This cap closes the motor end of a linear module, cools its driver chip and can serve as the module's foot. Datum: middle of the housing's end, z outward, y toward the slotted side.

- Housing: 48 square, M4 threads 10 deep on a 40 square.
- Board: 34 square, up to z 3.6. The 5 mm square chip in its middle ends at z 4.5 and cools through a 3 mm soft pad, to be squeezed by 30%. A socket at y −10 reaches z 7.9.
- Lead: 4 mm, leaves toward −y at z 7.5, with a grommet moulded on for an 8 x 11 opening.
- Dust strip: 21 wide, top at y 21.5, two holes 9 apart at z 4.5. An 18 x 8 x 2 plate with M2.5 threads is stuck below. It is pulled taut, then clamped.
- Foot: four M4 screws on a 24 square, 5 N m.

Wood dust. 50,000 a year.

At 50,000 a year, a shape with bosses, posts and a side opening suits die casting in A380. The cap is 16 long with a 3 mm end wall.

A boss in the middle carries the pad's seat at z 6.6. That leaves 2.1 for the 3 mm pad, the 30% asked for. Four more bosses give the foot screws 9 mm of thread; 5 N m over 24 mm is about 104 N a screw. These threads run right through. Left open on a module that doesn't stand on this cap, they are four M4 holes that let wood dust in to the driver board. So there each is closed with an M4 x 6 set screw, put in with thread locker and sunk just below z 16. It ends just below z 10, well within the thread. The set screws are bought parts, so the model of the cap shows the threads open.

The corner screws' heads sit in notches at z 12. They are 4 high and end level with the cap, so it can stand flat.

The lead's notch is open to the rim, so a finished lead drops in with its grommet. Its sides lean 3.5 degrees so that the mould's halves can shut there.

The strip's seat is milled from inside at y 21.5. The cap's holes there are 3.4 wide for M2.5 screws, so the strip can be pulled by its screws before they clamp it.

The model, in CadQuery:

```python
"""Motor cap."""

import math
import cadquery as cq

MODULE_L, MODULE_W, CAP_L, STROKE = 495, 48, 16, 360
HALF = MODULE_W / 2
HOUSING_END = MODULE_L / 2 - CAP_L
FLUTE_Y, FLUTE_FLOOR, FLUTE_EDGE = 22.8, 9.5, 12.5  # the flute in each side
RECESS_Z, RECESS_FLOOR, RECESS_EDGE = 23, 15.3, 16.3  # the recess in the front
LIP_Z = 21.5
CAVITY = 17.9
CORNER_PITCH, MOUNT_PITCH = 40, 24
CAP_FLOOR, CAP_NOTCH, CAP_BOSS_Z, CAP_BOSS_R = 13, 12, 7, 3.8
CAP_ROOM_W, CAP_ROOM_Y, CAP_POST_R = 39.6, (-21, 21.2), 4.3
CLAMP_PITCH = 9
CLAMP_Z = 4.5
CABLE_NOTCH = (8, 11)  # its width and height
CARRIAGE_L = 48
MOTOR_L = 48
PLATE_T = 6
STOP_X = -HOUSING_END + CARRIAGE_L + STROKE
MOTOR_X = STOP_X + PLATE_T
BOARD_T = 1.6
SPACER_L = 3
CHIP_T = 0.9
PAD_W = 5
PAD_T = 3
DRIVER_X = MOTOR_X + MOTOR_L + SPACER_L
CLEAR = {3: 3.4, 4: 4.5}
SHUT_OFF = 3.5  # the lean of a window in a wall, where core and cavity shut on each other

SKIN = [(HALF, -HALF), (HALF, -FLUTE_EDGE), (FLUTE_Y, -FLUTE_FLOOR), (FLUTE_Y, FLUTE_FLOOR), (HALF, FLUTE_EDGE), (HALF, HALF), (RECESS_EDGE, HALF), (RECESS_FLOOR, RECESS_Z)]
CAP_DRAFT = 1
HEAT_BOSS_Z = DRIVER_X + BOARD_T + CHIP_T + PAD_T - HOUSING_END - 0.3 * PAD_T  # squeezes the pad


def cap_outside():
    points = [*SKIN, *((-a, b) for a, b in reversed(SKIN))]
    skin = cq.Sketch().polygon([*points, points[0]]).vertices().fillet(0.8)
    cap = cq.Workplane("XY").placeSketch(skin).extrude(CAP_L, taper=CAP_DRAFT)

    notch = CORNER_PITCH / 2 - 4.2
    size, pitch = MODULE_W - notch, MODULE_W + notch
    notches = cq.Sketch().rarray(pitch, pitch, 2, 2).rect(size, size).reset().vertices().fillet(4)
    return cap.cut(
        cq.Workplane("XY", origin=(0, 0, CAP_NOTCH)).placeSketch(notches).extrude(CAP_L - CAP_NOTCH, taper=-2)
    )


def cable_notch():
    """It is open to the rim, so that a finished lead drops in."""
    w, h = CABLE_NOTCH[0] / 2, CABLE_NOTCH[1]
    top = w - h * math.tan(math.radians(SHUT_OFF))
    return (
        cq.Workplane("XZ", origin=(0, -CAVITY, 0))
        .polyline([(-w, 0), (w, 0), (top, h), (-top, h)])
        .close()
        .extrude(HALF + 2 - CAVITY)
        .edges("|Y and >Z")
        .fillet(1.5)
    )


def cap_casting():
    room = (
        cq.Sketch()
        .push([(0, sum(CAP_ROOM_Y) / 2)])
        .rect(CAP_ROOM_W, CAP_ROOM_Y[1] - CAP_ROOM_Y[0])
        .reset()
        .rarray(CORNER_PITCH, CORNER_PITCH, 2, 2)
        .circle(CAP_POST_R, mode="s")
        .reset()
        .clean()
        .vertices()
        .fillet(2)
    )
    floor = cq.Plane((0, 0, CAP_FLOOR), (1, 0, 0), (0, 0, -1))
    bosses = (
        cq.Workplane(floor)
        .rarray(MOUNT_PITCH, MOUNT_PITCH, 2, 2)
        .circle(CAP_BOSS_R)
        .extrude(CAP_FLOOR - CAP_BOSS_Z, taper=4)
    )
    heat_boss = (
        cq.Workplane(floor)
        .placeSketch(cq.Sketch().rect(PAD_W + 3.6, PAD_W + 3.6).vertices().fillet(2))
        .extrude(CAP_FLOOR - HEAT_BOSS_Z + 0.8, taper=3.5)
    )
    # the thermal pad's seat
    pad_seat = (
        cq.Workplane("XY", origin=(0, 0, HEAT_BOSS_Z - 0.8))
        .rect(PAD_W + 0.2, PAD_W + 0.2)
        .extrude(0.8)
        .edges("|Z")
        .fillet(1.1)
    )
    return (
        cap_outside()
        .cut(cq.Workplane("XY").placeSketch(room).extrude(CAP_FLOOR, taper=2.7))
        .union(bosses)
        .union(heat_boss)
        .cut(pad_seat)
        .cut(cable_notch())
        .edges()
        .filter(lambda e: abs(e.Center().z - CAP_FLOOR) < 0.01)
        .fillet(0.8)
    )


def make_motor_cap():
    strip_seat = (
        cq.Workplane("XY", origin=(0, LIP_Z - 4.4 / 2, 0))
        .rect(26, 4.4)
        .extrude(9)
        .edges("|Z")
        .fillet(2.1)
    )
    corner_holes = (
        cq.Workplane("XY")
        .rarray(CORNER_PITCH, CORNER_PITCH, 2, 2)
        .circle(CLEAR[4] / 2)
        .extrude(CAP_L)
    )
    # for the foot's screws; where the cap is no foot, M4 x 6 set screws close them
    mount_holes = (
        cq.Workplane("XY")
        .rarray(MOUNT_PITCH, MOUNT_PITCH, 2, 2)
        .circle(4 / 2)
        .extrude(CAP_L)
    )
    # wide, so that the strip can be pulled taut by its screws
    clamp_holes = (
        cq.Workplane("XZ", origin=(0, RECESS_Z, CLAMP_Z))
        .pushPoints([(-CLAMP_PITCH / 2, 0), (CLAMP_PITCH / 2, 0)])
        .circle(CLEAR[3] / 2)
        .extrude(2.2)
    )
    return cap_casting().cut(strip_seat).cut(corner_holes).cut(mount_holes).cut(clamp_holes)


result = make_motor_cap()
```
